One wheel design has to serve as front idler and road wheel inside a rubber track. Take its mid-plane and axis as datum.

It rolls on a rubber spine 32 mm wide, whose top is 55 mm from the axis. Horns on the spine stand 15 mm high, 10 mm wide at the root and 6 at the tip, and guide the track in turns. Guide fins stand 52 mm apart, centred. Drive lugs flank the spine, 10 mm lower than its top.

The wheel turns on two 6202 bearings, 35 mm outside and 11 mm wide. A spacer, 20 mm long and 20 mm in diameter, sits between their inner rings, and the stack is clamped endwise on the axle.

Expect 1,000 N over a stone, or 600 N with 300 N sideways at the tread. Mud, grit and water. 2,400 a year.

At 2,400 a year a mould pays, and glass-filled nylon needs no coating in the wet. The wheel is 110 mm in diameter and 50 mm wide, which leaves 1 mm to the fins on each side.

A groove 17 mm deep, 12 mm wide at the mouth and 8 at the floor, takes the horns with 1 mm of play each side and 2 mm below. It is an undercut, so the mould has two slides.

Pockets from both faces leave a 3 mm web in the middle and five pairs of 3 mm spokes. The rim is only about 4 mm thick, so that it doesn't sink.

The bearing seats are bored after moulding, to 34.9 mm for a press fit. One is 0.6 mm deeper than the other, so its bearing stops on the spacer and the end clamp puts no load through the balls.

Bored as moulded, the seats lose their press in the wet. Soaked, this nylon swells by about 0.3% or more, which opens a seat by 0.1 mm, all the press there is; the bearing's outer ring then creeps round and wears the seat. So the moulded wheels are soaked in hot water until they gain no more weight, and only then bored to 34.9 mm. If a wheel dries out later, its seats close by about 0.1 mm and the press grows to about 0.2 mm. That strains the nylon by 0.6%; dry, it breaks at about 3%.

CAD program (FreeCAD, mm):

```python
"""Wheel. Idler and road wheel; the bearing on the +z side locates it."""

from math import cos, radians, sin, sqrt, tan

import FreeCAD as App
import Part
from FreeCAD import Vector

HORN_HEIGHT = 15
HORN_ROOT = 10
HORN_TIP = 6
WHEEL_D, WHEEL_WIDTH, WHEEL_EDGE, WHEEL_WALL = 110, 50, 2.5, 3
WHEEL_HUB_D, SPOKE_PAIRS, SPOKE, SPOKE_SPREAD = 40, 5, 3, 22
WINDOW_D = 102  # the rim is only a little thicker than the other walls, so that it doesn't sink
GROOVE_MOUTH, GROOVE_FLOOR, GROOVE_DEPTH = HORN_ROOT + 2, HORN_TIP + 2, HORN_HEIGHT + 2  # the horns' sizes and their play
DRAFT = 0.6
BEARING_D = 35
BEARING_WIDTH = 11
BEARING_PRESS = 0.1  # the moulded wheel is soaked in hot water before its seats are bored, so that the wet can't open them
SPACER_LENGTH = 20
SEAT_FLOAT = 0.6  # one seat is so much deeper: its bearing stops on the spacer, and no clamp load passes through the balls


def spoke_gap(inner, outer, spoke, corner, spread, z):
    """The outline, at height z, of the opening between two spokes that stand spread degrees apart."""
    angle = radians(spread / 2)
    along = Vector(cos(angle), sin(angle), 0)
    across = Vector(sin(angle), -cos(angle), 0)

    def rounding(ring, reach):
        """Three points of a corner's arc: on the ring, halfway and on the spoke."""
        offset = spoke / 2 + corner
        length = sqrt(reach**2 - offset**2)
        centre = along * length + across * offset
        on_ring = centre * (ring / reach)
        on_spoke = along * length + across * (spoke / 2)
        middle = centre + (on_ring + on_spoke - centre * 2).normalize() * corner
        return [on_ring, middle, on_spoke]

    hub = rounding(inner, inner + corner)
    rim = rounding(outer, outer - corner)
    hub_2 = [Vector(p.x, -p.y, 0) for p in hub]
    rim_2 = [Vector(p.x, -p.y, 0) for p in rim]
    curves = [
        Part.Arc(hub_2[0], Vector(inner, 0, 0), hub[0]),
        Part.Arc(hub[0], hub[1], hub[2]),
        Part.LineSegment(hub[2], rim[2]),
        Part.Arc(rim[2], rim[1], rim[0]),
        Part.Arc(rim[0], Vector(outer, 0, 0), rim_2[0]),
        Part.Arc(rim_2[0], rim_2[1], rim_2[2]),
        Part.LineSegment(rim_2[2], hub_2[2]),
        Part.Arc(hub_2[2], hub_2[1], hub_2[0]),
    ]
    outline = Part.Wire([curve.toShape() for curve in curves])
    outline.translate(Vector(0, 0, z))
    return outline


def groove_outline(radius, wall=0):
    """Half of the horns' groove in a rim of that radius, from its floor to its mouth, or of the wall round it."""
    return [(radius - GROOVE_DEPTH - wall, GROOVE_FLOOR / 2 + wall), (radius, GROOVE_MOUTH / 2 + wall)]


def revolved(corners):
    points = [Vector(x, 0, z) for x, z in corners]
    face = Part.Face(Part.makePolygon(points + points[:1]))
    return face.revolve(Vector(0, 0, 0), Vector(0, 0, 1), 360)


half, radius, lean = WHEEL_WIDTH / 2, WHEEL_D / 2, tan(radians(DRAFT))
seat, shoulder, floor = (BEARING_D - BEARING_PRESS) / 2, BEARING_D / 2 - 1.2, SPACER_LENGTH / 2

wheel = revolved([(shoulder, 0), (radius - GROOVE_DEPTH, 0), *groove_outline(radius), (radius - (half - GROOVE_MOUTH / 2) * lean, half),
                  (seat + 1, half), (seat + 0.1, half - 1), (seat, floor + BEARING_WIDTH), (seat, floor), (shoulder + floor * lean, floor)])
rim_edge = [e for e in wheel.Edges if e.BoundBox.ZMin > half - 0.01 and e.BoundBox.XMax > radius - 1]
wheel = wheel.makeFillet(WHEEL_EDGE, rim_edge)

groove_wall = revolved([(radius - GROOVE_DEPTH - WHEEL_WALL - 0.2, 0), *groove_outline(radius, WHEEL_WALL), (radius, 0)])
inner, outer, pitch = WHEEL_HUB_D / 2, WINDOW_D / 2, 360 / SPOKE_PAIRS
inset = (half - WHEEL_WALL / 2) * lean
pockets = []
# the narrow and the wide openings that five twin spokes leave in a ring
for spread, corner, start in ((SPOKE_SPREAD, 1.5, 0), (pitch - SPOKE_SPREAD, 4.5, pitch / 2)):
    top = spoke_gap(inner, outer, SPOKE, corner, spread, half)
    bottom = spoke_gap(inner + inset, outer - inset, SPOKE + 2 * inset, corner - inset, spread, WHEEL_WALL / 2)
    pocket = Part.makeLoft([bottom, top], True, True).cut(groove_wall)
    for i in range(SPOKE_PAIRS):
        pockets.append(pocket.rotated(Vector(0, 0, 0), Vector(0, 0, 1), start + i * pitch))
wheel = wheel.cut(pockets)

wheel = wheel.fuse(wheel.mirror(Vector(0, 0, 0), Vector(0, 0, 1))).removeSplitter()
wheel = wheel.cut(Part.makeCylinder(seat, 2 * SEAT_FLOAT, Vector(0, 0, -floor - SEAT_FLOAT))).removeSplitter()

result = wheel
Part.show(result)
```
